Please design the long side wall of a welded switch box, on the side where the door hinges. Measure from the wall's outer face, its bottom edge and mid-length.

The wall stands on the back plate and runs the box's full 600 mm. The 1.5 mm end walls butt against its inside face. At 218 mm up they turn inward by 22 mm and then up again, and this wall has to close the corners with them.

The door is 2 mm sheet with a rim 22 mm deep that lands at 218 mm, but stops 1.5 mm higher along this wall. Two hinge posts stand at the same height, 201 mm either side of the middle, each with an M5 thread 14 mm in from the outer face, screwed from below. The door weighs about 4 kg.

With the door shut, a 1 mm wire must not get in. Indoors; 3,000 a year.

One folded sheet does three jobs here: side wall, seat for the hinges, and barrier against a wire. It is 1.5 mm DC01, laser-cut, bent and powder coated after welding.

At 218 mm the sheet turns inward as a ledge, which takes the hinge posts and passes 1.5 mm under the door's rim, so that the rim can swing. It then turns up as a lip 19.5 mm high. The door's skin lies 20 mm above the ledge, so 0.5 mm stays open and no door gasket is needed. The lip is bent first, then the ledge, both with 1.5 mm inside radius.

The ledge's ends are cut at 45° to meet those of the end walls, and the lip stops 22 mm short of each end. Two 5.5 mm holes, 14 mm in and 201 mm from the middle, pass the hinge screws with a little room to set the door.

The thin ledge is the weak spot: it will bend if someone leans on the open door.

The part in CadQuery (millimetres):

```python
"""Hinge wall."""

import cadquery as cq

LENGTH = 600
WALL_H = 218
SHEET = 1.5
LEDGE = 22
LIP = 19.5
FOLD = 2 * SHEET  # outside radius of a bend
HINGE_X = 201
HINGE_BOLT = 14

half = LENGTH / 2

# Section of the folded sheet; y points inward
wall = (
    cq.Workplane("YZ")
    .moveTo(0, 0)
    .lineTo(SHEET, 0)
    .lineTo(SHEET, WALL_H - FOLD)
    .tangentArcPoint((FOLD, WALL_H - SHEET), relative=False)
    .lineTo(LEDGE - SHEET, WALL_H - SHEET)
    .tangentArcPoint((LEDGE + SHEET, WALL_H + SHEET), relative=False)
    .lineTo(LEDGE + SHEET, WALL_H + LIP)
    .lineTo(LEDGE, WALL_H + LIP)
    .lineTo(LEDGE, WALL_H + SHEET)
    .tangentArcPoint((LEDGE - SHEET, WALL_H), relative=False)
    .lineTo(FOLD, WALL_H)
    .tangentArcPoint((0, WALL_H - FOLD), relative=False)
    .close()
    .extrude(half, both=True)
)

# Mitred ends of the ledge and lip
mitre = (
    cq.Workplane("XY", origin=(0, 0, WALL_H - FOLD))
    .polyline([
        (half, FOLD),
        (half, 2 * LEDGE),
        (half - LEDGE, 2 * LEDGE),
        (half - LEDGE, LEDGE - SHEET),
        (half - LEDGE + SHEET, LEDGE - SHEET),
        (half - FOLD, FOLD),
    ])
    .close()
    .extrude(2 * LIP)
)
wall = wall.cut(mitre).cut(mitre.mirror("YZ"))

result = (
    wall.copyWorkplane(cq.Workplane("XY", origin=(0, 0, WALL_H)))
    .pushPoints([(-HINGE_X, HINGE_BOLT), (HINGE_X, HINGE_BOLT)])
    .hole(5.5)
)
```
